- Swings fore and aft on a palletizing robot's shoulder and carries the upper arm. Datum: shoulder axis; x toward the elbow, y rearward, z along the axis from the middle plane.
- Shoulder: a reducer's 250 mm output face at z = 95, eighteen M16 and a 16 mm pin on a 200 mm circle. Cheeks at z = ±106 reach 172 mm from the axis and, below it, down to the turret's floor; a crank beside the foot fills z below 10.
- Elbow, x = 1,200: an 80 mm shaft through a hub 200 mm long. A bell crank turns beyond z = 216.
- The arms close to 40° in front and open to 155°, when the upper arm's tail, 550 mm long, nears the rear. A buffer is needed 2° beyond each.
- Swing stops: 87° forward, on a buffer 162 mm ahead of and 214 mm below the axis; 42° back, on one 30 mm behind, 194 mm below, z = 55.
- Also to be held: the elbow shaft's end plate at z = -212, by four M8 on a 102 mm circle; three cable clips on the same side, by M6. A 10 mm gauge pin through the cheek at z = 106, 130 mm behind and 156 mm below the axis, sets the encoder's zero at 20° back. The reducer's used grease comes out at its output face and needs a drain.
- Loads: 290 kg at the elbow; 12,250 N m shoulder peak; 7,800 N m sideways. Own weight: up to 1,450 N m.
- Oily hall; 300 a year.

Sideways torque twists this arm as well as bending it, so it is a closed box, about 400 mm wide and over 200 mm deep, with 10 mm walls. The shoulder's peak gives under 20 MPa at mid-length. The hard place is the root. The foot must fit between crank and cheek, from z = 18 to 98, and the box may spread only beyond the cheeks' 172 mm. A solid floor tapers between the two, with 12 mm fillets.

That one-sided root decides for ductile iron over cast aluminium. At an estimated 173 kg, centred about 0.6 m out, it takes 1.0 of the 1.45 kN m allowed.

It is sand-cast over a box core, and three 90 mm holes in the front support the core. The rear is notched for the upper arm's tail. Lug and heel meet the turret's buffers; the closing buffer sits on a ribbed, tilted seat, and the tail's on a post. Both fork bores are finished in one pass, so the shaft runs true.

The model, in CadQuery:

```python
"""Lower arm."""

import cadquery as cq
from math import acos, atan2, cos, degrees, dist, radians, sin, tan

SHOULDER_X = 300
LOWER_L = 1200
CRANK_L = 550
LEAN_BACK = 40
ARMS_OPEN = 155
OVERRUN = 2
DRAFT = 1.5
STOCK = 4  # on cast faces that are machined
LEAD = 1  # lead-in chamfers
CLIP_PAD = 11
SLIP = 0.1  # goes onto the milled seats of the bought reducers
SQUEEZE = 0.2  # of the thickness of O-rings and gasket
PITCH = {3: 0.5, 4: 0.7, 5: 0.8, 6: 1, 8: 1.25, 10: 1.5, 12: 1.75, 16: 2, 20: 2.5}
ARM_RV_CARRIER = 250
FACE_CORD, FACE_GROOVE = 4, 6  # O-rings on the reducers' output faces, and the width of their grooves
BUFFER_H = 22
ZERO_D = 10  # gauge pins line up these holes across the joints, to set the encoders' zeros
BOSS_R = 49
HUB_GAP = 4
ELBOW_HALF = 100
FORK_HALF = 212
SHAFT_HEAD = 80
EAR_R = 63
EAR_SCREWS = (102, 4, 45)
PILOT = 3  # depth of the seats that centre the reducers' carriers
OUTPUT_Z = 95  # the arm reducers' output faces, from the middle plane
WEB_REAR = 292
HEEL_OUT = 88
HEEL_TIP = 220
HEEL_T = 62
LOWER_ROWS = [(215, -182, 64, 210, 26), (300, -164, 48, 202, 34), (650, -154, 72, 202, 36), (1000, -150, 102, 206, 34), (1310, -150, 116, 206, 34)]
LOWER_ROOM = [(220, -160, 40, 170, 29), (310, -164, 48, 202, 34), (650, -154, 72, 202, 36), (880, -151, 92, 202, 35), (1070, -150, 105, 170, 34)]
LOWER_NECK = (178, -174, 44, 135, 6)  # the box's solid floor tapers into the foot
LOWER_WALL, LOWER_HOLES, LOWER_HOLE_D = 10, (435, 627, 819), 90
FORK_X, FORK_FLOOR, FORK_IN, FORK_R, FOOT_R, FOOT_IN = 1035, 1016, 176, 98, 145, 18
TAIL_NOTCH = [(905, 0, 50), (FORK_X + 30, 0, 86)]  # takes the upper arm's tail at full reach


def polar(r, angle, x=0, y=0):
    return x + r * cos(radians(angle)), y + r * sin(radians(angle))


def ring(pcd, count, first=0, x=0, y=0):
    return [polar(pcd / 2, first + 360 * k / count, x, y) for k in range(count)]


def grid(a, b, x=0, y=0):
    return [(x + sx * a, y + sy * b) for sx, sy in ((1, 1), (-1, 1), (-1, -1), (1, -1))]


def corners(points, r=0):
    """The circles (x, y, r) that round an anticlockwise polygon; a point may carry its own radius. Hollow corners get a negative one."""
    circles = []
    for a, b, c in zip([points[-1], *points], points, [*points[1:], points[0]]):
        u, v = ((cq.Vector(*p[:2]) - cq.Vector(*b[:2])).normalized() for p in (a, c))
        radius = b[2] if len(b) > 2 else r
        centre = cq.Vector(*b[:2]) + (u + v).normalized() * (radius / sin(acos(u.dot(v)) / 2))
        circles.append((centre.x, centre.y, radius if v.cross(u).z > 0 else -radius))
    return circles


def belt(circles, inset=0.0):
    """The arcs (x, y, r, first angle, sweep) of a belt that runs anticlockwise round the circles."""
    ways = [degrees(atan2(b[1] - a[1], b[0] - a[0]) - acos(round((a[2] - b[2]) / dist(a[:2], b[:2]), 12))) for a, b in zip(circles, [*circles[1:], circles[0]])]
    return [(x, y, r - inset, come, (go - come) % 360 if r > inset else -((come - go) % 360)) for (x, y, r), come, go in zip(circles, [ways[-1], *ways], ways)]


def outline(circles, inset=0.0, plane="XY", offset=0):
    """The wire of such a belt."""
    place = cq.Location(cq.Plane.named(plane)) * cq.Location((0, 0, offset))
    if len(circles) == 1:
        x, y, r = circles[0]
        return cq.Wire.makeCircle(r - inset, cq.Vector(x, y, 0), cq.Vector(0, 0, 1)).moved(place)
    arcs, edges = belt(circles, inset), []
    for (x, y, r, come, sweep), (u, v, s, go, _) in zip(arcs, [*arcs[1:], arcs[0]]):
        edges.append(cq.Edge.makeThreePointArc(*[cq.Vector(*polar(r, come + sweep * k / 2, x, y)) for k in range(3)]))
        if dist(polar(r, go, x, y), polar(s, go, u, v)) > 0.001:
            edges.append(cq.Edge.makeLine(cq.Vector(*polar(r, go, x, y)), cq.Vector(*polar(s, go, u, v))))
    return cq.Wire.assembleEdges(edges).moved(place)


def prism(circles, low, high, plane="XY"):
    """A straight body within a belt, between two heights over the plane."""
    return cq.Solid.extrudeLinear(outline(circles, 0, plane, low), [], cq.Plane.named(plane).zDir * (high - low))


def drafted(circles, low, parting, high, edge=0, plane="XY", draft=DRAFT):
    """A body that is widest at its parting and tapers to low and high, where its edges are rounded."""
    levels = sorted({low, parting, high})
    body = cq.Workplane(obj=cq.Solid.makeLoft([outline(circles, abs(z - parting) * tan(radians(draft)), offset=z) for z in levels], True))
    if edge:
        rims = " or ".join(rim for z, rim in ((low, "<Z"), (high, ">Z")) if z != parting)
        body = body.edges(rims).fillet(edge)
    return body.val().moved(cq.Location(cq.Plane.named(plane)))


def row_at(rows, x):
    """The row at x, on a smooth curve through the rows that never overshoots them."""
    rates = [[(v - u) / (b[0] - a[0]) for u, v in zip(a, b)] for a, b in zip(rows, rows[1:])]
    slopes = [rates[0], *([2 * p * q / (p + q) if p * q > 0 else 0 for p, q in zip(a, b)] for a, b in zip(rates, rates[1:])), rates[-1]]
    k = max([0] + [i for i in range(len(rows) - 1) if rows[i][0] <= x])
    h = rows[k + 1][0] - rows[k][0]
    t = (x - rows[k][0]) / h
    return [(1 + 2 * t) * (1 - t) ** 2 * a + t * (1 - t) ** 2 * h * p + t * t * (3 - 2 * t) * b + t * t * (t - 1) * h * q
            for a, b, p, q in zip(rows[k], rows[k + 1], slopes[k], slopes[k + 1])]


def lofted(rows, section, wall=0, count=17):
    """A smooth body along X; with a wall, the room inside it."""
    first, last = rows[0][0], rows[-1][0]
    steps = [row_at(rows, first + (last - first) * k / (count - 1)) for k in range(count)]
    return cq.Solid.makeLoft([outline(section(*row[1:]), wall, "YZ", row[0]) for row in steps])


def turned(profile):
    """A body of revolution about Z from its (diameter, z) corners."""
    return cq.Workplane("XZ").polyline([(d / 2, z) for d, z in profile]).close().revolve(360, (0, 0, 0), (0, 1, 0)).val()


def on(side, level, spots, profile, turn=0):
    """Turned cutters at places on a face, with z pointing out of it."""
    k = "XYZ".index(side[1])
    normal = [0, 0, 0]
    normal[k] = 1 if side[0] == "+" else -1
    tool = turned(profile)
    swing = cq.Location((0, 0, 0), (0, 0, 1), turn)
    return [tool.moved(swing * cq.Location(cq.Plane((*spot[:k], level, *spot[k:]), (0, 1, 0) if k == 0 else (1, 0, 0), tuple(normal)))) for spot in spots]


def face(side, level, spots, d):
    return on(side, level, spots, [(0, STOCK), (d, STOCK), (d, 0), (0, 0)])


def bore(side, level, spots, d, depth, turn=0):
    return on(side, level, spots, [(0, 0), (d, 0), (d, -depth), (0, -depth)], turn)


def seat(side, level, spots, d, depth):
    """A bore with a lead-in chamfer."""
    return on(side, level, spots, [(0, 0), (d + 2 * LEAD, 0), (d, -LEAD), (d, -depth), (0, -depth)])


def tap(side, level, spots, d, depth, turn=0):
    """A tapped hole, with its core drilled deeper."""
    core, drilled = round(d - PITCH[d] + 0.01, 1), depth + 3 * PITCH[d]
    return on(side, level, spots, [(0, 0), (d, 0), (d, -depth), (core, -depth), (core, -drilled), (0, -drilled)], turn)


def clamp_holes(side, level, spots, depth):
    """Reamed in one jig for M6 fitted bolts, which hold and locate a casting in all its set-ups"""
    return bore(side, level, spots, 7, depth)


def clip_cuts(side, level, spots):
    return [*face(side, level, spots, 2 * CLIP_PAD + 4), *tap(side, level, spots, 6, 12)]


def line_bore(spot, low, high, boss_r, d, wall):
    """Faced and roughed from both ends, then bored right through from one."""
    ends = [tool for side, level in (("+Z", high), ("-Z", low)) for tool in (*face(side, level, [spot], 2 * boss_r + 2), *seat(side, level, [spot], d, wall + 1))]
    return [*ends, *bore("-Z", low, [spot], d, high - low)]


def shaft_cuts(spot, inner, outer):
    """The bores of a fork, with the shaft plate's screws on its far side."""
    return [*line_bore(spot, -outer, outer, EAR_R, SHAFT_HEAD, outer - inner), *tap("-Z", -outer, ring(*EAR_SCREWS, *spot), 8, 18)]


CARRIER_SCREWS, CARRIER_DOWEL = [spot for k, spot in enumerate(ring(200, 20)) if k % 10], [(100, 0)]
OUTPUT_RING, OUTPUT_SUMP, OUTPUT_DRAIN = 230, 150, (-65, 72)  # the O-ring's bore, the hollow that gathers the used grease, and its way out
CENTRE = [(0, 0)]


def face_groove(side, level, bore_d):
    inner, outer, depth = bore_d + 2 * (FACE_CORD - FACE_GROOVE), bore_d + 2 * FACE_CORD, (1 - SQUEEZE) * FACE_CORD
    return on(side, level, CENTRE, [(inner, 0), (outer, 0), (outer, -depth), (inner, -depth)])


def output_drain(rim):
    """A radial grease drain. Its plug and bonded seal bear on a flat, which is milled from above at the rim"""
    x, z = OUTPUT_DRAIN
    half = round(3 * rim ** 0.5)
    return [prism([(-rim - 10, half, 10), (-rim - 10, -half, 10)], z - 11, OUTPUT_Z + PILOT + STOCK),
            *bore("+X", rim, [(0, z)], 8.5, rim + x, turn=180), *tap("+X", rim, [(0, z)], 10, 12, turn=180)]


def output_cuts(rim):
    """The sealed face that an arm reducer's carrier is bolted and dowelled to; grease that has passed the reducer leaves at the rim."""
    x, z = OUTPUT_DRAIN
    return [*face("+Z", OUTPUT_Z + PILOT, CENTRE, 2 * FOOT_R - 10), *seat("+Z", OUTPUT_Z + PILOT, CENTRE, ARM_RV_CARRIER + SLIP, PILOT),
            *bore("+Z", OUTPUT_Z, CENTRE, OUTPUT_SUMP, PILOT), *face_groove("+Z", OUTPUT_Z, OUTPUT_RING),
            *tap("+Z", OUTPUT_Z, CARRIER_SCREWS, 16, 31), *bore("+Z", OUTPUT_Z, CARRIER_DOWEL, 16, 20),
            *bore("+Z", OUTPUT_Z, [(x, 0)], 10, OUTPUT_Z - z + 6), *output_drain(rim)]


HEEL_FACE = WEB_REAR - BUFFER_H - SHOULDER_X
LOWER_HEEL = 180 - LEAN_BACK - OVERRUN


def heel(angle, points):
    return corners([polar(v, angle + 90, *polar(u, angle)) for u, v in points], 12)


ZERO_R = 203
ZERO_AT = 230
ZERO_LEAN = 20


def heel_zero(link=0, x=0, y=0):
    """A gauge pin passes cheek and heel when the lower arm leans back by ZERO_LEAN; link is the arm's direction then, in degrees above level."""
    return [polar(ZERO_R, ZERO_AT - link, x, y)]


def lower_section(front, rear, half, dish):
    """A box with drafted sides and a dished front."""
    slope = tan(radians(DRAFT))
    side = [(rear, half - rear * slope, 28), (0, half, 300), (front, half + front * slope, 28), (front, half - 58, 30), (front + dish, 58, 24)]
    return corners(side + [(y, -z, r) for y, z, r in side[::-1]])


ELBOW = (LOWER_L, 0)
LOWER_CLIPS, LOWER_CLIP_Z = [(340, 0), (620, 0), (880, 0)], -208
LUG_X, LUG_Y, FOOT_RIM = 148, -222, FOOT_R - 4
TAIL_BUFFER = polar(CRANK_L, ARMS_OPEN + OVERRUN, LOWER_L, -BOSS_R - BUFFER_H)  # meets the upper arm's tail
LOWER_EYES = [(0, s * (FORK_IN + 14)) for s in (1, -1)]  # M12 for eye bolts
ELBOW_SEAT, ELBOW_TILT = (957, -119), -46  # the closing buffer's seat lies parallel to the upper arm's underside as that meets it
ELBOW_SEAT_AT = polar(ELBOW_SEAT[1], 90 - ELBOW_TILT, *polar(ELBOW_SEAT[0], -ELBOW_TILT))


def on_seat(along, out=0):
    return polar(out, ELBOW_TILT, *polar(along, ELBOW_TILT + 90, *ELBOW_SEAT))


def elbow_wedge():
    """Stands out of the lower arm's front, under the seat."""
    wedge = cq.Workplane(obj=prism(corners([(872, -112), on_seat(-46, 3), on_seat(8, 3)], 2), -50, 50))
    return wedge.intersect(drafted(corners(grid(55, 44, 925), 20), 108, 108, 160, 0, "XZ"))


def lower_arm_root():
    """The foot, blended into the tapered floor of the box."""
    floor = cq.Solid.makeLoft([outline(lower_section(*row[1:]), 0, "YZ", row[0]) for row in (LOWER_NECK, LOWER_ROWS[0])], True)
    foot = drafted([(0, 0, FOOT_R), (190, -128, 22), (190, 6, 22), (160, 48, -20)], FOOT_IN, OUTPUT_Z + 1, OUTPUT_Z + 1, 6)
    own = cq.Compound.makeCompound([*floor.Edges(), *foot.Edges()])

    def is_joint(edge):
        """Where foot and floor meet, away from the edges that each has by itself."""
        return own.distance(cq.Vertex.makeVertex(*edge.positionAt(0.5).toTuple())) > 0.001

    return cq.Workplane(obj=floor).union(foot).edges().filter(is_joint).fillet(12)


def lower_arm_body():
    return (
        cq.Workplane(obj=lofted(LOWER_ROWS, lower_section))
        .intersect(prism([(100, -190, 30), (FORK_X + 10, -20, 150), (LOWER_L, 0, FORK_R), (FORK_X + 30, 20, 100), (100, 90, 30)], -250, 250))  # the ears' round ends
        .union(cq.Workplane("XY", origin=(LOWER_L, 0, 0)).cylinder(2 * (FORK_HALF + STOCK), EAR_R))
        .union(cq.Workplane("XY", origin=(0, 0, LOWER_CLIP_Z - STOCK)).pushPoints(LOWER_CLIPS).circle(CLIP_PAD).extrude(20 + STOCK))
        .union(lower_arm_root())
        .union(drafted(heel(LOWER_HEEL, [(20, -132), (HEEL_TIP, HEEL_FACE - HEEL_T), (HEEL_TIP, HEEL_FACE), (20, HEEL_FACE)]), FOOT_IN + 8, HEEL_OUT, HEEL_OUT, 5))
        .union(drafted([(0, 0, FOOT_R - 8)], OUTPUT_Z - 5, OUTPUT_Z - 5, OUTPUT_Z + PILOT + STOCK))
        .cut(drafted([(0, 0, FOOT_R - 24)], FOOT_IN - 1, FOOT_IN - 1, 48, 8))
        .union(drafted(corners([(LUG_X - 30, LUG_Y), (LUG_X + 30, LUG_Y), (250, -135), (228, -100), (LUG_X - 5, -130)], 10), -52, 0, 52, 6))  # stop lug
        .union(elbow_wedge())
        .union(drafted([(TAIL_BUFFER[0], 0, 44)], -TAIL_BUFFER[1], -68, -68, 0, "XZ", draft=5))
    )


def lower_arm_rooms():
    room = cq.Workplane(obj=prism(corners(grid(170, FORK_IN, FORK_FLOOR + 170), 24), -130, 240, "XZ"))  # the fork
    room = room.union(drafted(TAIL_NOTCH, -125, -60, -60, plane="XZ"))
    for s in (1, -1):
        room = room.cut(cq.Solid.makeCone(58, 74, 90, cq.Vector(LOWER_L, 0, s * (ELBOW_HALF + HUB_GAP)), cq.Vector(0, 0, s)))
    room = (
        room.union(cq.Workplane("XY", origin=(LOWER_L, 0, 0)).cylinder(2 * FORK_HALF + 60, SHAFT_HEAD / 2 - STOCK))
        .union(lofted(LOWER_ROOM, lower_section, LOWER_WALL, count=13))
        .cut(prism(corners(grid(10, 50, ELBOW_SEAT[0] - 17, -108), 6), -FORK_HALF, FORK_HALF))  # rib and boss behind the buffer's seat
        .cut(prism(corners([on_seat(-30, 3), on_seat(43, 3), on_seat(43, -14), (ELBOW_SEAT[0] - 20, -80)], 3), -42, 42))
        .union(prism(corners([on_seat(-56), (on_seat(-56)[0] + 3, -230), (FORK_X, -230), on_seat(108)], 4), -ELBOW_HALF, ELBOW_HALF))  # room for the buffer's stroke
        .union(drafted([(TAIL_BUFFER[0], 0, 33)], 25 - TAIL_BUFFER[1], -50, -50, 8, "XZ", draft=5))  # hollows the post of the tail's buffer
    )
    for x in LOWER_HOLES:
        room = room.union(cq.Solid.makeCone(LOWER_HOLE_D / 2 + 2, LOWER_HOLE_D / 2 - 2, 150, cq.Vector(x, -50, 0), cq.Vector(0, -1, 0)))
    return room


LOWER_ARM_CUTS = [
    *clamp_holes("+Z", OUTPUT_Z + 1, [(152, 10), (140, -95)], 80),
    *clamp_holes("+Z", FORK_HALF, [(1085, 45), (1085, -85)], 50),
    *clamp_holes("-Z", -FORK_HALF, [(1085, 45), (1085, -85)], 50),
    *output_cuts(FOOT_RIM),
    *shaft_cuts(ELBOW, ELBOW_HALF + HUB_GAP, FORK_HALF),
    *clip_cuts("-Z", LOWER_CLIP_Z, LOWER_CLIPS),
    *tap("+X", ELBOW_SEAT_AT[0], [(ELBOW_SEAT_AT[1], 0)], 10, 18, turn=ELBOW_TILT),
    *tap("+Y", TAIL_BUFFER[1], [(TAIL_BUFFER[0], 0)], 10, 18),
    *tap("+X", LOWER_L + FORK_R, LOWER_EYES, 12, 22),
    *bore("+Z", HEEL_OUT, heel_zero(90 + ZERO_LEAN), ZERO_D, 64),
]

result = lower_arm_body().cut(lower_arm_rooms()).cut(cq.Workplane("XY").newObject(LOWER_ARM_CUTS))
```
